This part takes 16 N m from a 12.7 mm hex shaft to a chain sprocket, in a track module for indoor robots. From the sprocket's seating face, one loose shaft spacer bears 5.7 mm away on the sprocket's side and another 22.2 mm away on the opposite side, both 18 mm across. The sprocket is 3.175 mm thick, with a 28.6 mm bore and six holes on a 47.625 mm circle for 10-32 screws, 19 mm long, with lock nuts 9.5 mm across flats. Chain side plates run in to a radius of 29.2 mm; it must slide on by hand, and 600 a year are needed.

The two spacers fix the length at 28 mm, and the hexagon runs right through it. The bore is broached 12.75 mm across flats, 0.05 over the shaft, so the hub slides on without much backlash. A wide conical mouth at each end leads the shaft in.

A 56 mm flange carries the sprocket and passes 1.2 mm inside the chain's side plates. It is 6.35 mm thick. With the sprocket that makes a 9.5 mm grip, so a 19 mm screw comes right through its lock nut. Behind the flange the boss drops to 22 mm, which gives the nuts room and still leaves 3.6 mm over the hexagon's corners.

In front, a 28.55 mm pilot centres the sprocket. I turn it in the same chucking as the seating face and the bore, so that they run true. 6061-T6 bar is enough, with 112 N on each screw.

The model, in build123d:

```python
"""Hex hub. z = 0 is the face that takes the sprocket. The bore fits a 1/2 in hex shaft."""

from build123d import *

GAP = 85.725
HALF_W = 26
BOLT_CIRCLE = 47.625
BOLTS = 6
CLEAR_D = 5.2
HEX_FLANGE_T = 1.57
LEAD_IN = 0.5
EDGE = 0.3
CARRIER_D = 56
CARRIER_T = 6.35
PILOT_FIT_D = 28.55
HUB_HEX_AF = 12.75
HUB_BOSS_D = 22
HUB_MOUTH_D = 15.4
HEX_LONG_L = 25.4
HEX_SHORT_L = 4.8
END_PLAY = 0.6
SPROCKET_Y = -HALF_W - CARRIER_T
HUB_NOSE_L = GAP / 2 - HEX_SHORT_L + SPROCKET_Y
HUB_BACK_L = GAP / 2 - HEX_FLANGE_T - 2 * HEX_LONG_L - END_PLAY - SPROCKET_Y
DOWN = (Align.CENTER, Align.CENTER, Align.MAX)

with BuildPart() as part:
    with BuildSketch(Plane.XZ):
        Polygon((0, HUB_MOUTH_D / 2 - HUB_BACK_L), (HUB_MOUTH_D / 2, -HUB_BACK_L), (HUB_BOSS_D / 2 - LEAD_IN, -HUB_BACK_L), (HUB_BOSS_D / 2, LEAD_IN - HUB_BACK_L), (HUB_BOSS_D / 2, -CARRIER_T),
                (CARRIER_D / 2 - EDGE, -CARRIER_T), (CARRIER_D / 2, EDGE - CARRIER_T), (CARRIER_D / 2, -EDGE), (CARRIER_D / 2 - EDGE, 0),
                (PILOT_FIT_D / 2, 0), (PILOT_FIT_D / 2, HUB_NOSE_L - LEAD_IN), (PILOT_FIT_D / 2 - LEAD_IN, HUB_NOSE_L),
                (HUB_MOUTH_D / 2, HUB_NOSE_L), (0, HUB_NOSE_L - HUB_MOUTH_D / 2), align=None)
    revolve(axis=Axis.Z)
    with BuildSketch():
        RegularPolygon(HUB_HEX_AF / 2, 6, major_radius=False)
    extrude(amount=HUB_BACK_L, both=True, mode=Mode.SUBTRACT)
    with PolarLocations(BOLT_CIRCLE / 2, BOLTS):
        Cylinder(CLEAR_D / 2, CARRIER_T, align=DOWN, mode=Mode.SUBTRACT)

result = part.part
```
